Keep one rotor of a small toy quadcopter from striking a wall. The craft weighs 42 g and may hit a flat wall at 1 m/s, with all the energy going into one corner. Walls can come from anywhere within 45° of the outward diagonal.

Take the motor axis and the top of the body's collar as datum. The collar is 9.4 mm across. The motor's 7 mm can stands 3.6 mm above it, with a 1 mm shaft. The propeller's 4 mm hub starts at 5.1 mm; its 55 mm blades sweep between 6.5 and 9 mm. On the inboard side, 6.7 mm from the axis, a post level with the collar carries a spigot 2.7 mm across and 0.8 mm high, bored for a 1.4 x 6 mm screw with a 2.7 mm head. Nothing may reach beyond 40 mm from the axis.

A parent must be able to replace it. It is used indoors and out, dry or damp. We need 400,000 a year.

The bump brings ½ x 0.042 x 1² = 21 mJ, so the part must bend without breaking and without reaching the blade. I choose POM for that, injection moulded in one piece with the parting along the spokes.

A cap with a 7.2 mm bore centres on the can. A lug fits over the spigot, which stops it turning, and takes one sunk screw. Three spokes, at 0 and ±41°, run out under the blades, bend up about 2.5 mm clear of the tips and flare into the arc. They are 3 mm deep at the root, where bending is greatest, and 2.1 mm at the elbow.

The arc spans 120° at 32 mm radius, so any wall in the 90° sector meets it about 5 mm before the blade. It is 3.2 mm tall in the middle and lower at its ends.

In PA6 with 1.4 mm spokes, I estimate blade contact at 17 N dry and 8 N damp. Dry, that just stores the 21 mJ; damp, it stores about 10 and covers only about 0.7 m/s. So the guard is of POM, which damp hardly softens (about 2.7 GPa, against 3 for dry PA6), and its spokes are 2.2 mm wide. By the same estimate it touches the blade at 17 x 0.9 x 2.2/1.4 = 24 N and stores up to 21 x 0.9 x 2.2/1.4 = 30 mJ. The four guards together come out about 2 g heavier for it, which raises the bump to 22 mJ; the rest leaves room for the arc's own give.

CAD program (CadQuery, mm):

```python
"""Guard, moulded in POM. x points outward from the motor axis; the top of the body's collar, the brief's datum, is at z = 20.7."""

import math
import cadquery as cq

PLAY = 0.2
MOTOR_D, MOTOR_L, MOTOR_Z = 7, 16.5, 7.8
MOTOR_TOP = MOTOR_Z + MOTOR_L
CLEAR_D = 1.6
RECESS_D = 3
COLLAR_D = 9.4
COLLAR_TOP = 20.7
GUARD_SCREW = 6.7
SPIGOT_D, SPIGOT_H = 2.7, 0.8  # on each post: it clocks the guard, which the can centres
CAP_TOP, CAP_EDGE, CAP_HOLE, CAP_BORE = MOTOR_TOP + 1, 0.6, 3, MOTOR_D + PLAY
LUG_W, LUG_END, LUG_TOP, LUG_SEAT = 4.4, 8.8, 24.7, 23.3
SPOKES, SPOKE_W, SPOKE_H = (-41, 0, 41), 2.2, 2.1  # wide enough to stop a 1 m/s bump short of the blade
SPOKE_ROOT_H = 3
SPOKE_LINE = ((4, 22.8), (30.1, 23.6), (31.9, 29.9))
ROOT_L, ROOT_BLEND, ELBOW_R, FLARE_L = 2.6, 0.6, 4.5, 2.9  # the blend leaves room for the mould's steel between the roots
ARC_R, ARC_T, ARC_Z, ARC_HALF = 32, 1.4, 30.1, 60
ARC_H, ARC_END_H, HOOK_L = 3.2, 1.7, 2.4


def section(centre, along, width, depth, radius):
    """A rounded rectangle square to the spoke, its width along y."""
    plane = cq.Plane(centre, (0, 1, 0), along)
    return cq.Sketch().rect(width, depth).vertices().fillet(radius).moved(cq.Location(plane))


def spoke():
    """One spoke along x: it tapers as it runs out, bends up at the elbow and flares into the arc."""
    start, corner, end = (cq.Vector(x, 0, z) for x, z in SPOKE_LINE)
    out, up = (corner - start).normalized(), (end - corner).normalized()
    setback = ELBOW_R * math.tan(out.getAngle(up) / 2)
    elbow, elbow_end = corner - out * setback, corner + up * setback
    root, neck = start + out * ROOT_L, end - up * FLARE_L

    root_blend = cq.Workplane().placeSketch(
        *[
            section(
                start + out * (ROOT_L * f),
                out,
                SPOKE_W + ROOT_BLEND * (1 - f) ** 2,
                SPOKE_ROOT_H + ROOT_BLEND * (1 - f) ** 2,
                0.45 + 0.5 * (1 - f) ** 2,
            )
            for f in (0, 0.33, 0.67, 1)
        ]
    ).loft()
    taper = cq.Workplane().placeSketch(
        section(root, out, SPOKE_W, SPOKE_ROOT_H, 0.45),
        section(elbow, out, SPOKE_W, SPOKE_H, 0.45),
    ).loft()
    path = cq.Wire.assembleEdges(
        [cq.Edge.makeTangentArc(elbow, out, elbow_end), cq.Edge.makeLine(elbow_end, neck)]
    )
    bend = cq.Workplane().placeSketch(section(elbow, out, SPOKE_W, SPOKE_H, 0.45)).sweep(path)
    flare = cq.Workplane().placeSketch(
        *[
            section(neck + up * (FLARE_L * f), up, SPOKE_W + 4 * f**3, SPOKE_H - 1.1 * f**1.5, 0.45)
            for f in (0, 0.25, 0.5, 0.75, 1)
        ]
    ).loft()
    return root_blend.union(taper).union(bend).union(flare)


def guard_arc():
    """A band that is tallest in its middle, with an end hooked inward at each side."""
    half = ARC_R * math.sin(math.radians(ARC_HALF)) + ARC_T
    outer, inner = ARC_R + ARC_T / 2, ARC_R - ARC_T / 2
    c, s = math.cos(math.radians(ARC_HALF)), math.sin(math.radians(ARC_HALF))
    band = (
        cq.Workplane("XY", origin=(0, 0, ARC_Z))
        .moveTo(outer * c, -outer * s)
        .threePointArc((outer, 0), (outer * c, outer * s))
        .lineTo(inner * c, inner * s)
        .threePointArc((inner, 0), (inner * c, -inner * s))
        .close()
        .extrude(ARC_H, both=True)
    )
    hooks = (
        cq.Workplane("XY", origin=(0, 0, ARC_Z))
        .polarArray(ARC_R - (HOOK_L - ARC_T) / 2, -ARC_HALF, 2 * ARC_HALF, 2)
        .slot2D(HOOK_L + 0.1, ARC_T + 0.3)
        .extrude(ARC_H, both=True)
    )
    side_view = (
        cq.Workplane("YZ")
        .moveTo(-half, ARC_Z + ARC_END_H / 2)
        .threePointArc((0, ARC_Z + ARC_H / 2), (half, ARC_Z + ARC_END_H / 2))
        .lineTo(half, ARC_Z - ARC_END_H / 2)
        .threePointArc((0, ARC_Z - ARC_H / 2), (-half, ARC_Z - ARC_END_H / 2))
        .close()
        .extrude(ARC_R + ARC_T)
    )
    return (
        band.union(hooks)
        .intersect(side_view)
        .edges()
        .filter(lambda e: abs(e.Center().z - ARC_Z) > 0.5)
        .fillet(0.45)
    )


one_spoke, band = spoke(), guard_arc()
guard = (
    cq.Workplane("XY", origin=(0, 0, COLLAR_TOP))
    .circle(COLLAR_D / 2)
    .extrude(CAP_TOP - COLLAR_TOP)
    .edges(">Z")
    .fillet(CAP_EDGE)
    .rotate((0, 0, 0), (0, 0, 1), 100)
)
lug = (
    cq.Workplane("XY", origin=(-LUG_END / 2, 0, COLLAR_TOP))
    .rect(LUG_END, LUG_W)
    .extrude(LUG_TOP - COLLAR_TOP)
    .edges("|Z")
    .fillet(0.6)
)
guard = guard.union(lug)
for angle in SPOKES:
    guard = guard.union(one_spoke.rotate((0, 0, 0), (0, 0, 1), angle))
guard = guard.union(band)

# over the 7 mm can, with a lead-in
floor = cq.Vector(0, 0, COLLAR_TOP)
guard = guard.cut(
    cq.Solid.makeCone(CAP_BORE / 2 + 0.04, CAP_BORE / 2, MOTOR_TOP + PLAY - COLLAR_TOP, floor)
).cut(cq.Solid.makeCone(CAP_BORE / 2 + 0.3, CAP_BORE / 2, 0.3, floor))

guard = (
    guard.copyWorkplane(cq.Workplane("XY", origin=(0, 0, CAP_TOP)))
    .hole(CAP_HOLE, CAP_TOP - MOTOR_TOP)
    .copyWorkplane(cq.Workplane("XY", origin=(-GUARD_SCREW, 0, LUG_TOP)))
    .cboreHole(CLEAR_D, RECESS_D - 0.1, LUG_TOP - LUG_SEAT, LUG_TOP - COLLAR_TOP)
)

# over the post's spigot
guard = guard.cut(
    cq.Solid.makeCone(
        (SPIGOT_D + PLAY) / 2,
        (SPIGOT_D + PLAY) / 2 - 0.03,
        SPIGOT_H + PLAY,
        cq.Vector(-GUARD_SCREW, 0, COLLAR_TOP),
    )
)

result = guard
```
